A motor lies in a round barrel at a robot's elbow, and its tail sticks out of the open end. Close the gap round it against oil and steel dust. The barrel's end face is flat, 150 mm across outside and 124 inside, with M4 threads on a 137 circle at 45, 135, 225 and 315°. The motor is centred in it. Where it passes the end face, it is 80 mm square, with a 14 mm square notch out of each corner, and the corners point at the threads. On one flat side its encoder plug stands 16 mm proud, within 17 mm of the middle of that side. The cover has to go on over the tail with the plug in place. A rubber grommet then fills whatever opening the plug needed. There is no load. We want 300 a year.

With no load to carry, this is a flat shield: 2 mm S235, laser cut and painted. It is 148 mm across, so its edge stays just inside the barrel's.

The inner opening follows the motor's notched square at a gap of 0.3 mm. Laser cutting makes that outline as easily as a circle, and a bead of sealant can close a seam so narrow. A plain round hole would have to clear the motor's corners and leave wide gaps along its flats.

On the plug's side the opening grows into a notch 40 mm wide, 17.3 beyond the motor's flat. The plug reaches 17 to one side of the middle and 16 out, so the cover slides over it. The notch has straight sides, which suit the grommet.

Four 4.5 mm holes on the 137 circle lie opposite the motor's notched corners, where the sheet is widest. The screws are 97 mm apart, too far for 2 mm sheet to keep oil out dry, so a bead of liquid gasket goes on the barrel's end face, inside the screws, before the cover is screwed down.

CAD program (CadQuery, mm):

```python
"""Barrel cover."""

import math
import cadquery as cq

CLEAR = {3: 3.4, 4: 4.5, 5: 5.5, 6: 6.6, 8: 9, 10: 11, 16: 18}
HEAD = {3: (5.5, 2.5), 4: (7, 3), 5: (8.5, 4), 6: (10, 5), 8: (13, 6), 10: (16, 8), 16: (24, 14)}  # ISO 4762: head, key

# the medium servo motor: square frame, bolt circle, screw and height of its plugs
MEDIUM_FRAME = 80
MEDIUM_PCD = 90
MEDIUM_SCREW = 6
MEDIUM_PLUG = 16

LID_T = 2
BARREL_R = 77
BARREL_COVER_PCD = 137
COVER_GAP = 0.3
NOTCH = (40, MEDIUM_PLUG + 1)  # lets the barrel cover pass over motor 3's encoder plug


def servo_section(frame, pcd, screw, height, gap=0.0):
    """The square frame with its corners relieved for the screws, or with a gap the opening for it."""
    relief = frame - 2 * (pcd / 2 * math.cos(math.radians(45)) - HEAD[screw][0] / 2 - 1)
    reliefs = (
        cq.Workplane("XY")
        .rarray(frame, frame, 2, 2)
        .rect(relief - 2 * gap, relief - 2 * gap)
        .extrude(height)
        .edges("|Z")
        .fillet(relief / 8 - gap)
    )
    return cq.Workplane("XY").rect(frame + 2 * gap, frame + 2 * gap).extrude(height).cut(reliefs)


notch = (
    cq.Workplane("XY")
    .center(0, -MEDIUM_FRAME / 2)
    .rect(NOTCH[0], 2 * (NOTCH[1] + COVER_GAP))
    .extrude(LID_T)
    .edges("|Z")
    .fillet(2)
)

cover = (
    cq.Workplane("XY")
    .circle(BARREL_R - 3)
    .polarArray(BARREL_COVER_PCD / 2, 45, 360, 4)
    .circle(CLEAR[4] / 2)
    .extrude(LID_T)
    .cut(servo_section(MEDIUM_FRAME, MEDIUM_PCD, MEDIUM_SCREW, LID_T, COVER_GAP))
    .cut(notch)
)

result = cover
```
